- End link of a soft robotic digit; it presses on the object and must yield to its shape.
- Datum: middle of the last joint's fold line; y backward, z toward the tip.
- Link before it: a 20 mm round, its gripping flat at y = -6, its back at y = 11 but cut flat at y = 6 over the last 8 mm. Fold 0 to 90°, springing back straight.
- Closing tendon: ends in a rigid 6 mm tube on y = -1.5, from the fold to z = 11.5, bevelled by 2 mm at its front. A 2 x 16 mm wire crosses it at z = 9. The string goes round this wire and must be reachable from outside.
- An orientation board, 10 x 10 x 3 mm, is glued on the back.
- Pad force up to 18 N, at z = 12.
- Dry laboratory. Fifty a year.

Softness and a self-opening fold call for silicone, cast beyond a former. The next link back is poured onto it afterwards, over a tongue that laps under that link's 0.6 mm skin.

The tip ends at z = 17, so 5.5 mm of silicone lies beyond the rigid tube, and 1.5 mm covers the tube at the pad. The end is rounded by 5 mm. The tube's channel is 5.6 mm wide, for grip, and narrows to 3.6 mm beyond the bevelled head. It runs out through the tip, so a new string can be put round the wire from there. The wire's own hole is 1.3 mm, which holds it by stretch.

On the back, a flat seat is cut 5 mm deep. It ends 12 mm from the fold and is 17 mm wide, so the board lies 2 mm below the surface. A second channel leaves a shallow groove along the seat.

The part in build123d (millimetres):

```python
"""Fingertip. y = 0 is the digit's axis, 1 mm behind the brief's datum: the fold line lies at y = -1 here."""

from functools import cache
from math import radians, tan
from build123d import *

DIGIT_D, FLAT_Y, TIP_R = 20, -7, 5
DIGIT_L, NOTCHES, DIGIT_SUNK = 80, (8, 37, 63), 1.5  # from the root; so far it runs on into the palm
NOTCH_DEPTH, NOTCH_RANGE = 6, 90
PIVOT_Y = FLAT_Y + NOTCH_DEPTH  # a notch folds about its root
LAP_SKIN, LAP_FROM, LAP_TO = 0.6, 10, 58  # two links lap under the skin, between these angles about the root
SEAT_FROM, SEAT_TO = 55, 75  # sensor seat, cut down to the middle of the rear channel
PROXIMAL_L, MIDDLE_L, TIP_L = NOTCHES[1] - NOTCHES[0], NOTCHES[2] - NOTCHES[1], DIGIT_L - NOTCHES[2]  # from notch to notch
FLEXOR_Y, STIFFENER_Y = -2.5, 5
FLEXOR_LINER_D = 6
LINER_D = 4
THIN_LINER_D = 3
LINER_GRIP = 0.4
FLEXOR_CHANNEL_D, CHANNEL_D, THIN_CHANNEL_D = (d - LINER_GRIP for d in (FLEXOR_LINER_D, LINER_D, THIN_LINER_D))
TIP_LINER_L = 11.5
TIP_LINER_BEVEL = 2
TIP_WIRE_AT = 9
ANCHOR_LINER_D = 6
ANCHOR_LINER_L = 8
ANCHOR_SHOULDER = 2
ANCHOR_HOLE_D = 1.3
ANCHOR_AT = 5.5
WRIST_W = 65
PALM_LEAN = 10
CREASE_Z = 61
UP = (Align.CENTER, Align.CENTER, Align.MIN)
DOWN = (Align.CENTER, Align.CENTER, Align.MAX)


def fold(bend):
    """A link that has turned so far about the root of its notch."""
    return Pos(0, PIVOT_Y, 0) * Rot(bend, 0, 0) * Pos(0, -PIVOT_Y, 0)


ON_FLEXOR = Pos(0, FLEXOR_Y, 0)
MIDDLE_ANCHOR = Pos(0, STIFFENER_Y, SEAT_FROM - NOTCHES[1] - ANCHOR_LINER_L - ANCHOR_SHOULDER)
ON_SHOULDER, ACROSS_LINER, ACROSS_TIP_LINER = Pos(0, 0, ANCHOR_SHOULDER), *(Pos(0, 0, z) * Rot(0, 90, 0) for z in (ANCHOR_AT, TIP_WIRE_AT))
ON_NOTCHES = [Pos(0, 0, notch - NOTCHES[0]) for notch in NOTCHES]
DIGIT_WIRES = [ON_NOTCHES[1] * MIDDLE_ANCHOR * ON_SHOULDER * ACROSS_LINER, ON_NOTCHES[2] * ON_FLEXOR * ACROSS_TIP_LINER]


def palm_width(z):
    return WRIST_W + 2 * z * tan(radians(PALM_LEAN))


def notch_section():
    """The vee of a notch, seen along x."""
    lip = DIGIT_D / 2 * tan(radians(NOTCH_RANGE / 2))
    with BuildSketch(Plane.YZ) as notch:
        Polygon((PIVOT_Y, 0), (PIVOT_Y - DIGIT_D / 2, lip), (PIVOT_Y - DIGIT_D / 2, -lip), align=None)
    return notch.sketch


@cache
def digit_blank():
    """A straight digit; z = 0 is its first notch."""
    with BuildPart() as digit:
        with Locations((0, 0, DIGIT_L - NOTCHES[0])):
            Cylinder(DIGIT_D / 2, DIGIT_L + DIGIT_SUNK, align=DOWN)
        fillet(digit.edges().sort_by(Axis.Z)[-1], TIP_R)
        with BuildSketch(Plane.YZ) as side:
            with Locations((FLAT_Y, -NOTCHES[0] - DIGIT_SUNK)):
                Rectangle(DIGIT_D, DIGIT_L + DIGIT_SUNK + 0.2, align=Align.MIN)
            fillet(side.vertices().group_by(Axis.Y)[-1].sort_by(Axis.X)[0], TIP_R)
        extrude(amount=DIGIT_D, both=True, mode=Mode.INTERSECT)
        with Locations((0, STIFFENER_Y, SEAT_FROM - NOTCHES[0])):
            Box(DIGIT_D, DIGIT_D, SEAT_TO - SEAT_FROM, align=(Align.CENTER, Align.MIN, Align.MIN), mode=Mode.SUBTRACT)
        for notch in ON_NOTCHES:
            extrude(notch * notch_section(), amount=DIGIT_D, both=True, mode=Mode.SUBTRACT)
    return digit.part


def tip_bevel():
    """What the bevel takes from the head of a fingertip's liner."""
    with BuildPart() as bevel:
        with Locations(Pos(0, -FLEXOR_LINER_D / 2, TIP_LINER_L - TIP_LINER_BEVEL) * Rot(45, 0, 0)):
            Box(2 * FLEXOR_LINER_D, 2 * FLEXOR_LINER_D, FLEXOR_LINER_D, align=UP)
    return bevel.part


def flexor_rod(before, beyond=0):
    """A flexor's channel, from so far before the first notch to so far beyond the tip; it narrows over the last liner."""
    with BuildPart() as rod:
        with Locations(ON_FLEXOR * Pos(0, 0, -before)):
            Cylinder(FLEXOR_CHANNEL_D / 2, before + PROXIMAL_L + MIDDLE_L + TIP_LINER_L, align=UP)
        add(ON_NOTCHES[2] * ON_FLEXOR * tip_bevel(), mode=Mode.SUBTRACT)
        with Locations(ON_NOTCHES[2] * ON_FLEXOR):
            Cylinder(CHANNEL_D / 2, TIP_L + 1 + beyond, align=UP)
    return rod.part


def rear_rod(before, beyond=0):
    with BuildPart() as rod:
        with Locations((0, STIFFENER_Y, -before)):
            Cylinder(CHANNEL_D / 2, before + DIGIT_L - NOTCHES[0] + 1 + beyond, align=UP)
    return rod.part


def anchor_seat(length):
    """The seat of an anchor's liner, from its shoulder."""
    with BuildPart() as seat:
        with Locations(ON_SHOULDER):
            Cylinder((ANCHOR_LINER_D - LINER_GRIP) / 2, length, align=UP)
    return seat.part


def digit_cores(flexor_before, rear_before):
    """A digit's two channels, the seat of its rear anchor and the holes for its two wires."""
    with BuildPart() as cores:
        add([flexor_rod(flexor_before), rear_rod(rear_before), ON_NOTCHES[1] * MIDDLE_ANCHOR * anchor_seat(ANCHOR_LINER_L)])
        with Locations(DIGIT_WIRES):
            Cylinder(ANCHOR_HOLE_D / 2, DIGIT_D + 1)
    return cores.part


@cache
def digit_casting():
    with BuildPart() as digit:
        add(digit_blank())
        add(digit_cores(DIGIT_L, DIGIT_L), mode=Mode.SUBTRACT)
    return digit.part


@cache
def beyond_notch(kind="knuckle"):
    """All of a body that lies beyond a notch, with the tongue that laps back under the skin of the link before it."""
    width = palm_width(CREASE_Z - NOTCH_DEPTH) if kind == "crease" else DIGIT_D
    back = (STIFFENER_Y if kind == "tip" else DIGIT_D / 2) - LAP_SKIN
    with BuildPart() as beyond:
        with BuildSketch(Plane(fold(LAP_FROM))) as tongue:
            SlotOverall(width - 2 * LAP_SKIN, DIGIT_D - 2 * LAP_SKIN) if kind == "crease" else Circle(DIGIT_D / 2 - LAP_SKIN)
            with Locations((0, PIVOT_Y)):
                Rectangle(width, back - PIVOT_Y, align=(Align.CENTER, Align.MIN), mode=Mode.INTERSECT)
        revolve(axis=Axis((0, PIVOT_Y, 0), (-1, 0, 0)), revolution_arc=LAP_FROM + LAP_TO)
        with BuildSketch(Plane.YZ):
            rim = PIVOT_Y + DIGIT_D, DIGIT_D * tan(radians(LAP_FROM))
            Polygon((-DIGIT_D, 0), (PIVOT_Y, 0), rim, (rim[0], 2 * DIGIT_L), (-DIGIT_D, 2 * DIGIT_L), align=None)
        extrude(amount=width if kind == "crease" else DIGIT_D / 2 + 0.2, both=True)
    return beyond.part


with BuildPart() as tip:
    add(ON_NOTCHES[2].inverse() * digit_casting())
    add(beyond_notch("tip"), mode=Mode.INTERSECT)

result = tip.part
```
